The base of a robot waiter needs a cover round its wheels and castors. Measured from the floor under the middle of the drive axle, it hangs from a chassis whose top is at 137 mm, and ends 30 mm above the floor. Eight M5 studs pass through it at 95 / 226, 172 / 175, 217 / −115 and 60 / −238 mm, sideways / behind, and two M4 studs 245 mm to the sides. Four screws with 18 mm washers stand at 240 mm sideways, 72 mm fore and aft. The front castors sweep to 304 mm ahead. Two ultrasonic sensors look out in front, 110 mm to each side, each through two 16 mm cans at heights of 79 and 105 mm. A switch plunger ends 307 mm ahead at a height of 44 mm and must be pressed when the front is touched. A 16 mm charging socket sits at the rear, 95 mm up. We need 120 a year.

One deep, open shell, 120 times a year, suits vacuum forming: ABS over a single plug, with walls of about 3 mm. The draw stretches the sheet to about 1.7 times its area, so it starts at 5 mm. It is blown up before the plug rises, or the top would stay thick and the walls go thin. The walls lean by 3° so that the shell comes off it.

Behind, the plan is a circle of 297 mm radius. In front it is drawn out to a flat nose 312 mm ahead and 250 mm wide, which clears the castors by about 4 mm and puts a plane wall before sensors and switch. The wall's inside is about 1 mm from the plunger. Only the top is fixed, so the free lower wall gives when touched.

The top lies on the chassis and is routed out to a radius of 232 mm, which leaves a rim for the studs. Four 22 mm reliefs clear the washers. The sensor windows are 16 mm, the same as the cans, and the socket's hole is 16.5 mm.

The part in OpenSCAD (millimetres):

```openscad
// Lower ring.

$fn = 48;
FINE = 180;  // for the opening

SIDES = [1, -1];  // the robot's left and right; it faces -y
CLEAR_4 = 4.5;
CLEAR_5 = 5.5;

function pair(x, y) = [[x, y], [-x, y]];
function corners(x, y, centre = [0, 0]) =
    [for (sy = SIDES, sx = SIDES) centre + [sx * x, sy * y]];

SHELL = 3;
// the walls lean, to leave the plug
RIM_Z = 30;
LOWER_TOP = 140;
LOWER_R = 297;
LOWER_EDGE = 10;
RING_DRAFT = 3;
NOSE_Y = -312;
NOSE_HALF = 125;
NOSE_R = 70;
// the opening, and room for the four screws with their washers
RING_HOLE = 232;
RING_RELIEF = 22;
RING_POSTS = concat(pair(95, 226), pair(172, 175), pair(217, -115), pair(60, -238));
RING_STUDS = pair(245, 0);
RANGER_X = 110;
RANGER_Z = 92;
RANGER_PITCH = 26;
RANGER_WINDOW = 16;
SOCKET_Z = 95;
SOCKET_D = 16;
GUIDES = [[240, 72], [240, -72]];

// The points of an arc, without its last one.
function arc(centre, r, from, to, steps) =
    [for (i = [0:steps - 1])
        let (a = from + (to - from) * i / steps)
        centre + r * [cos(a), sin(a)]];

// Round behind, and drawn out to a flat nose in front.
function base_outline(inset = 0) =
    let (
        corner = [NOSE_HALF, NOSE_Y + NOSE_R],
        flank = (pow(LOWER_R - corner[0], 2) + pow(corner[1], 2) - pow(NOSE_R, 2))
            / (2 * (LOWER_R - corner[0] - NOSE_R)),
        turn = atan2(-corner[1], corner[0] + flank - LOWER_R)
    )
    concat(
        arc(corner, NOSE_R - inset, -90, -turn, 12),
        arc([LOWER_R - flank, 0], flank - inset, -turn, 0, 24),
        arc([0, 0], LOWER_R - inset, 0, 180, 90),
        arc([flank - LOWER_R, 0], flank - inset, 180, 180 + turn, 24),
        arc([-corner[0], corner[1]], NOSE_R - inset, 180 + turn, 270, 12),
        [[-NOSE_HALF, NOSE_Y + inset]]
    );

// The outline has its full size at RIM_Z - 6; the body starts at foot.
module lower_ring_body(sunk = 0, foot = RIM_Z) {
    function lean(z) = sunk + (z - RIM_Z + 6) * tan(RING_DRAFT);

    r = LOWER_EDGE - sunk;
    edge_z = LOWER_TOP - sunk - r;
    edge_inset = lean(edge_z) + r / cos(RING_DRAFT);
    // the wall's section, as [inset, z]: its foot, then the rounded top edge
    section = concat(
        [[lean(foot), foot]],
        arc([edge_inset, edge_z], r, 180 - RING_DRAFT, 90, 8),
        [[edge_inset, LOWER_TOP - sunk]]
    );
    n = len(base_outline());
    rows = len(section);

    polyhedron(
        points = [for (s = section) for (p = base_outline(s[0])) [p[0], p[1], s[1]]],
        faces = concat(
            [[for (i = [0:n - 1]) i]],
            [for (k = [0:rows - 2]) for (i = [0:n - 1])
                [k * n + i, (k + 1) * n + i, (k + 1) * n + (i + 1) % n]],
            [for (k = [0:rows - 2]) for (i = [0:n - 1])
                [k * n + i, (k + 1) * n + (i + 1) % n, k * n + (i + 1) % n]],
            [[for (i = [n - 1:-1:0]) (rows - 1) * n + i]]
        )
    );
}

// Moves to the lower ring's outside where the charging socket sits, with z pointing out.
module socket_plane() {
    translate([0, LOWER_R - (SOCKET_Z - RIM_Z + 6) * tan(RING_DRAFT), SOCKET_Z])
        rotate([RING_DRAFT - 90, 0, 0])
            children();
}

function ranger_windows() = corners(RANGER_X, RANGER_PITCH / 2, [0, RANGER_Z]);

module top_holes() {
    circle(RING_HOLE, $fn = FINE);
    for (p = RING_POSTS) translate(p) circle(d = CLEAR_5, $fn = 24);
    for (p = RING_STUDS) translate(p) circle(d = CLEAR_4, $fn = 24);
    for (p = corners(GUIDES[0][0], GUIDES[0][1])) translate(p) circle(d = RING_RELIEF);
}

difference() {
    lower_ring_body();
    lower_ring_body(SHELL, RIM_Z - 6);

    union() {
        translate([0, 0, LOWER_TOP - 2 * SHELL])
            linear_extrude(2 * SHELL + 1) top_holes();

        for (p = ranger_windows())
            translate([p[0], NOSE_Y + 20, p[1]])
                rotate([90, 0, 0]) cylinder(d = RANGER_WINDOW, h = 20);

        socket_plane()
            cylinder(r = SOCKET_D / 2 + 0.25, h = 20, center = true);
    }
}
```
